- Main deck of a wheeled robot: battery and laser scanner above, motor driver and suspension below.
- Datum: robot's axis, x left, y rear. The skirt's inner radius is 243 mm.
- Supported at (±148, ±164) by M6 bolts from above.
- M6 screws from below: upper posts at (±146, ±75), battery stops at (±143, 121.5).
- M6 screws from above: spring studs at (±110, 70), and skirt blocks at radius 230, 6 degrees either side of each axis. The battery slides over these to the rear.
- Small screws: M4 at (±50, −155 and −185) and, from below, (±68, ±36); M5 at (±147, 0).
- Cables pass at (0, −112), 100 × 20; brake cables at (±108, −112).
- The upper posts bring 300 N and a tilting moment of 50 N m.
- The scanner looks out 96 mm above; stray reflections disturb it.
- Damp air. One a year.

Nearly everything bolts to this deck, so one flat plate with many holes suits it better than a frame. It is laser-cut from 6 mm aluminium as a disc of 484 mm, 1 mm clear of the skirt. Small holes are tapped in the plate itself, which saves loose nuts between crowded layers.

The worst post carries about 300/4 + 50,000/(2 × 150) = 240 N, 89 mm from its support. At a rear support a 50 mm hole leaves about 42 mm of width, which this would bend to about 85 MPa, under half of the yield.

The spring studs and skirt blocks have countersunk holes, so that their screws lie below the face and the battery slides over them. A rounded slot of 110 × 26 mm takes the cables, and 50 mm holes let the brake cables pass with room to move. Two more 50 mm holes lie at the rear. Matt black anodising keeps reflections from the scanner and protects the plate from damp.

The part in CadQuery (millimetres):

```python
"""Battery deck."""

import math
import cadquery as cq

CLEAR = {3: 3.4, 4: 4.5, 5: 5.5, 6: 6.6, 8: 9, 10: 11}  # clearance holes by thread
PLATE = 6
DECK_R = 242
CORNER_X = 148
CORNER_Y = 164
UPPER_POSTS = [(side * 146, end * 75) for end in (-1, 1) for side in (1, -1)]  # none behind the battery, which slides out that way
FRONT_WAY_Y = -112
WAY_L = 110
WAY_W = 26
BEAM_Y = 70
SPRING_X = 110
BATTERY = (260, 215, 98)
BATTERY_Y = 22
STRAP_X = BATTERY[0] / 2 + 17
BATTERY_BACK = BATTERY_Y + BATTERY[1] / 2
BAR_Y = BATTERY_BACK
STOP_BLOCK_X = 143
STOP_BLOCK_W = 16
SCANNER_Y = -170
RISER_W = 70
RISER_X = RISER_W / 2 + 15
DRIVER_HOLES = [(x, y) for x in (-68, 68) for y in (-36, 36)]
HANGER_R = 230
HANGER_ANGLE = 6
SIDES = (1, -1)


def polar(r, angle):
    return r * math.cos(math.radians(angle)), r * math.sin(math.radians(angle))


def pair(x, y=0):
    return [(x, y), (-x, y)]


CORNERS = [(side * CORNER_X, end * CORNER_Y) for end in (-1, 1) for side in SIDES]  # front pair, rear pair
SPRINGS = pair(SPRING_X, BEAM_Y)
HANGERS = [polar(HANGER_R, angle + side * HANGER_ANGLE) for angle in range(0, 360, 90) for side in SIDES]
STOP_BLOCKS = pair(STOP_BLOCK_X, BAR_Y - STOP_BLOCK_W / 2)
RELEASE_WAYS = pair(108, -112)
STRAP_HOLES = pair(STRAP_X, 0)
SUNK_D = 14
RISER_HOLES = [(x, SCANNER_Y + y) for x in (RISER_X, -RISER_X) for y in (15, -15)]

cable_way = (
    cq.Workplane("XY")
    .box(WAY_L, WAY_W, PLATE, centered=(True, True, False))
    .edges("|Z")
    .fillet(WAY_W / 2 - 1)
    .translate((0, FRONT_WAY_Y, 0))
)

result = (
    cq.Workplane("XY")
    .circle(DECK_R)
    .extrude(PLATE)
    .faces(">Z")
    .workplane(origin=(0, 0, PLATE))
    .pushPoints(CORNERS + UPPER_POSTS + STOP_BLOCKS)
    .hole(CLEAR[6])
    .pushPoints(HANGERS + SPRINGS)
    .cskHole(CLEAR[6], SUNK_D, 90)  # flush, as the battery slides over those in its way
    .cut(cable_way)
    .pushPoints(RELEASE_WAYS + pair(105, 160))
    .hole(50)
    .pushPoints(RISER_HOLES + DRIVER_HOLES)
    .hole(4)
    .pushPoints(STRAP_HOLES)
    .hole(5)
)
```
